A signal block slides 6 mm rearwards on to a contactor's head, and this piece locks it there. Heights are from the head, sideways positions from its centre, depths rearwards from its centre plane, all in mm.

- Keeper on the head: 4.4 wide, centred 6.4 to the right, 1.1 high, from depth 3.25 to 10.45. The block is set down with the tooth already over it, then slid.
- Pocket in the block, open below: depth 10.4 to 13.7, 37 wide, roof at 8.8. Its rear wall ends at depth 15.7 and has an arch 18 wide and 3.9 high, and a window 3 wide at 5 to the left, from 7.3 to 8.8.
- Rail on the head: 6 wide, 14.5 to the left, top at 2.4.
- Load: 50 N pulling the block forwards.
- Let go by fingernail or screwdriver from behind, with less than 10 N.
- It must stay in a block that is off the contactor.
- 100,000 a year.

I make the spring part of the latch. A root block stands on the rail's top and fills the height to the pocket's roof, so it can't tip. From it an arm of 3 × 2.4 mm runs across to a tooth behind the keeper.

The tooth overlaps the keeper by 1.0 mm. Lifting it that far, 18.4 mm from the root, strains the arm by 1.5 × 2.4 × 1.0 / 18.4² = 1.1%, which PA6 V0 stands many times; I estimate 3.3 N at the tab.

The 50 N pull must not load the arm. So the tooth is 6.6 mm wide and reaches 5.8 mm high, and it leans on the pocket's rear wall above and beside the arch. On the keeper it bears with 50 / (4.4 × 1.0) = 11 MPa.

The tab passes out through the arch and stands 1.5 mm past the wall. A small barb in the window keeps the latch in a loose block.

The model, in build123d:

```python
"""Block latch. A springy arm in the block's rear pocket; its tooth drops behind the keeper.
The origin is on the head's top, 10.5 mm behind the centre plane; +y points rearwards, and depths in the code count forwards from there."""

from build123d import *

DRAFT = 0.5
PLAY = 0.25
SEAT = 0.05
LANES = (-15, -5, 5, 15)
NC_LANES = LANES[1:3]
HEAD_Z = 75.5
DOVETAIL_H = 2.4
SCREW_D = 20
REACH = 4.3
HEAD_D = SCREW_D - REACH
BARB, BARB_L = 0.5, 2
FRAME_W = 7
CARRIER_W = LANES[-1] - LANES[0] + FRAME_W
BLOCK_Z = HEAD_Z
CATCH_X, CATCH_W, CATCH_T, CATCH_ARM, CATCH_BACK, CATCH_ROOT_X, CATCH_TAB = 6.4, 4.4, 3, 2.4, 1.3, -12, 1.5
CATCH_D = 10.5
CATCH_ARM_Z = 78.9
KEEPER_H = 1.1
CORING_Z = 84.3
CATCH_BACK_Z = CORING_Z - SEAT - CATCH_BACK
CUT = Mode.SUBTRACT


def drafted_pad(width, height, length, angle):
    with BuildPart() as pad:
        with BuildSketch():
            Rectangle(width, height)
        extrude(amount=length)
        if angle:
            draft(pad.faces().filter_by(Axis.Z, reverse=True), Plane.XY, angle)
    return pad.part


def along_y(xs, width, heights, depths, mode=Mode.ADD, angle=DRAFT, zero=0):
    """A drafted pad or pocket at each x, extruded from the first depth to the second."""
    with Locations(*[(x, -depths[0], sum(heights) / 2 - zero) for x in xs]):
        add(drafted_pad(width, heights[1] - heights[0], abs(depths[1] - depths[0]), angle),
            rotation=(90 if depths[1] > depths[0] else -90, 0, 0), mode=mode)


def along_x(xs, width, corners, mode=Mode.ADD):
    """Sketches a side profile of (depth, height) corners at each x, and extrudes it both ways."""
    with BuildSketch(*[Plane.YZ.offset(x) for x in xs]) as outline:
        Polygon(*[(-d, z) for d, z in corners], align=None)
    extrude(outline.sketch, width / 2, both=True, mode=mode)


root_w, arm_z, tab = CARRIER_W / 2 - PLAY + CATCH_ROOT_X, CATCH_ARM_Z, HEAD_D + CATCH_TAB - CATCH_D
low, high = CATCH_BACK_Z - BLOCK_Z, CATCH_BACK_Z + CATCH_BACK - BLOCK_Z
back_l, barb = NC_LANES[0] + BARB_L - CATCH_ROOT_X, CATCH_T + BARB + PLAY
with BuildPart() as latch:
    along_y([CATCH_ROOT_X - root_w / 2], root_w, (DOVETAIL_H, high), (0, -CATCH_T))  # stands on the head's rail
    along_y([(CATCH_ROOT_X + CATCH_X) / 2], CATCH_X - CATCH_ROOT_X + 1, (arm_z, arm_z + CATCH_ARM), (0, -CATCH_T), zero=BLOCK_Z)
    # the tooth bears on the pocket's wall; its tab is lifted to let go, and slopes underneath to let a nail or blade in
    along_y([CATCH_X + CATCH_W / 4], 1.5 * CATCH_W, (BLOCK_Z + 2 * SEAT, arm_z + CATCH_ARM), (0, -CATCH_T), zero=BLOCK_Z)
    along_y([CATCH_X], CATCH_W, (2 * SEAT, 2 * KEEPER_H), (0, -tab))
    along_x([CATCH_X], 3 * CATCH_W, [(0, 0), (-tab, 0), (-tab, KEEPER_H + PLAY)], CUT)
    # the back bears on the pocket's roof; its barb keeps the latch in a loose block
    along_y([CATCH_ROOT_X + back_l / 2], back_l + 1, (low, high), (CATCH_BACK - CATCH_T, -CATCH_T), angle=0)
    along_x(NC_LANES[:1], BARB_L, [(-CATCH_T, low), (-barb, low), (-barb, low + PLAY), (-CATCH_T, high)])

result = latch.part
```
